A drive box stands on soft feet on a solar panel's glass and must be tied to the panel's rear frame without touching the glass. Two ties do it, one behind each side wall. The datum is the lower edge of the box's rear face.

- Side wall: its rear edge is 10 wide and can take M3 threads from 3 to 36 above the datum. The box's lid overhangs at 36.
- Frame: top 1.5 below the datum, outer face 28 to the rear.
- An M4 rivet nut in the outer face, in line with the middle of the side wall's edge, 13.5 below the datum, with a head 0.8 proud.
- The ground is 23.5 below.
- The box's height on its feet may vary by 1 either way.
- Load on each tie: up to 43 N fore and aft, acting 18.5 above the datum.
- Outdoors and wet. 100 a year.

The path goes up the wall, over the frame and down its outer face, so a strip bent twice does it. I choose 2 mm 5052 aluminium because it bends without cracking at a 2 mm inside radius. It is laser-cut flat, bent on a brake and anodised.

The strip is 16 mm wide. At the lower wall screw, 43 N acts over 25.5 mm, and 1097/((16 - 3.4) x 2²/6) gives 131 MPa against a yield of about 190 MPa.

The flat part reaches 28.8 mm, so the down leg meets the rivet nut's head and not the frame. It passes 1.5 mm above the frame's top. The up leg ends at 31 mm, below the lid, with two M3 holes 12 mm apart so that it cannot turn on the wall. The M4 hole is a slot 7 mm high, which gives 1.5 mm either way for the feet to settle before the screw is tightened.

The part in CadQuery (millimetres):

```python
"""Frame bracket. A Z from the side wall's rear edge over the panel's frame and down its outer face."""

import cadquery as cq

CLEAR_M3, CLEAR_M4 = 3.4, 4.5
PANEL_W = 430
PANEL_H = 22
FRAME_WALL = 1.5
GLASS_Z = PANEL_H - FRAME_WALL
FIXING_Z = 10
FLAT_HEAD = (9, 0.8)
BOX_Y = 73
DECK_W = 116
FOOT_H = 3
WALL_INSET = 2
WALL_L = DECK_W - 2 * WALL_INSET
FLOOR_Z = GLASS_Z + FOOT_H
BRACKET_W, BRACKET_T, BRACKET_R, BRACKET_TOP, BRACKET_DROP = 16, 2, 2, 31, 20
BRACKET_SCREWS_UP, BRACKET_CORNER, BRACKET_SLOT = (12, 24), 2, 7  # the slot lets the feet settle on the glass
BRACKET_REACH = PANEL_W / 2 + FLAT_HEAD[1] - (BOX_Y + WALL_INSET + WALL_L)


t, reach = BRACKET_T, BRACKET_REACH
bracket = (
    cq.Workplane("YZ")
    .polyline([(0, 0), (reach, 0), (reach, -BRACKET_DROP), (reach + t, -BRACKET_DROP), (reach + t, t), (t, t), (t, BRACKET_TOP), (0, BRACKET_TOP)])
    .close()
    .extrude(BRACKET_W / 2, both=True)
)
for corner, radius in (((t, t), BRACKET_R), ((reach, 0), BRACKET_R), ((0, 0), BRACKET_R + t), ((reach + t, t), BRACKET_R + t)):
    bracket = bracket.edges("|X").edges(cq.selectors.NearestToPointSelector((0, *corner))).fillet(radius)
bracket = bracket.edges("|Y").edges("<Z or >Z").fillet(BRACKET_CORNER)

screws = (
    cq.Workplane("XZ")
    .pushPoints([(0, z) for z in BRACKET_SCREWS_UP])
    .circle(CLEAR_M3 / 2)
    .extrude(-t)
)
slot = (
    cq.Workplane("XZ", origin=(0, reach, 0))
    .center(0, FIXING_Z - FLOOR_Z)
    .slot2D(BRACKET_SLOT, CLEAR_M4, 90)
    .extrude(-t)
)

result = bracket.cut(screws).cut(slot)
```
